An arm made of two closed steel tubes, 60 mm wide, 60 mm apart and 2,120 mm long overall, needs a top that carries a sliding beam's guides. From the arm's rear end and centre line, four guide blocks, 70 mm wide and 84 mm long, sit 45 mm to each side at 1,680 and 2,030 mm, with M8 threads on 57 x 45 mm; M12 sensors, fitted to one arm in three, stand on the centre line at 458 and 1,352 mm, and tips of M10 screws come down 60 mm to each side at 62.5 and 167.5 mm. The front pair of blocks presses down with about 6.4 kN while the rear pair lifts with 4.5 kN, and 360 arms are built yearly.

Welding will pull any top plate out of flat, yet the guides need a true seat. So the deck is laser-cut from 8 mm S235, 180 x 2,120 mm, and welded across both tubes. Only then is its front 500 mm milled 1.5 mm deep.

The cut stops 80 mm from the centre line and leaves a shoulder. One rail's blocks bear on it and set the direction. The other rail's blocks have no shoulder and are tightened with the beam running in them.

Sixteen 9 mm holes take the block screws from below. The inner ones fall in the gap between the tubes; the outer ones lie over the tubes and need access holes there. Lifting loads each of eight screws with about 560 N, so 6.5 mm of plate under the heads is enough.

Two 12 mm holes hold the sensors, and four 11 mm holes clear the M10 tips.

The part in FreeCAD (millimetres):

```python
"""Arm deck. One rail's blocks bear on the seat's shoulder; the other's are tightened with the slide running in them.

The origin is the middle of the deck's underside, 1,060 mm in front of the arm's rear end; Y points to the front, Z up.
The Y values in the constants count from a line 570 mm behind the rear end.
"""

import FreeCAD as App
import Part
from FreeCAD import Vector

MEDIUM = 8
CLEAR = {3: 3.4, 4: 4.5, 5: 5.5, 6: 6.6, 8: 9, 10: 11, 12: 13.5, 24: 26}
SWITCH_D = 12
INNER_Y = 685
UCP205_BOLTS = 105
ARM_Y = (570, 2690)
ARM_W = 180
PILLOW_X = 60
STROKE = 850
BLOCK_25 = (70, 84, 14, 57, 45)
SEAT_CUTTER = 40
DECK_SEAT_Y = 2190
DECK_CUT = 1.5
BLOCK_THREAD = 8
SLIDE_RAIL_X = 45
BLOCK_Y = (2250, 2600)
STOP_DOG = (40, 60, 30)
STOP_DOG_Y = 1900
DOG_ENDS = (STOP_DOG_Y - STROKE - STOP_DOG[1] / 2, STOP_DOG_Y + STOP_DOG[1] / 2)
LIMIT_LEAD = 8
SWITCH_Y = (DOG_ENDS[0] + LIMIT_LEAD, DOG_ENDS[1] - LIMIT_LEAD)
BOTH = (-1, 1)


def square(w, h, x=0, y=0):
    return [(x + i * w / 2, y + j * h / 2) for i in BOTH for j in BOTH]


def block_screws():
    return [p for s in BOTH for y in BLOCK_Y for p in square(*BLOCK_25[3:], s * SLIDE_RAIL_X, y)]


def pillow_bolts():
    return square(2 * PILLOW_X, UCP205_BOLTS, 0, INNER_Y)


ARM_MID_Y = sum(ARM_Y) / 2
DECK_DATUM_X = SLIDE_RAIL_X + BLOCK_25[0] / 2

arm_length = ARM_Y[1] - ARM_Y[0]
part = Part.makeBox(ARM_W, arm_length, MEDIUM, Vector(-ARM_W / 2, -arm_length / 2, 0))

seat = Part.makeBox(
    2 * ARM_W,
    ARM_Y[1] - DECK_SEAT_Y + SEAT_CUTTER,
    DECK_CUT,
    Vector(DECK_DATUM_X - 2 * ARM_W, DECK_SEAT_Y - ARM_MID_Y, MEDIUM - DECK_CUT),
)
corners = [e for e in seat.Edges if abs(e.Length - DECK_CUT) < 1e-6]
seat = seat.makeFillet(SEAT_CUTTER / 2, corners)
part = part.cut(seat)

holes = []
for d, places in ((CLEAR[BLOCK_THREAD], block_screws()), (SWITCH_D, [(0, y) for y in SWITCH_Y]), (CLEAR[10], pillow_bolts())):
    for x, y in places:
        holes.append(Part.makeCylinder(d / 2, MEDIUM, Vector(x, y - ARM_MID_Y, 0)))

result = part.cut(holes)
Part.show(result)
```
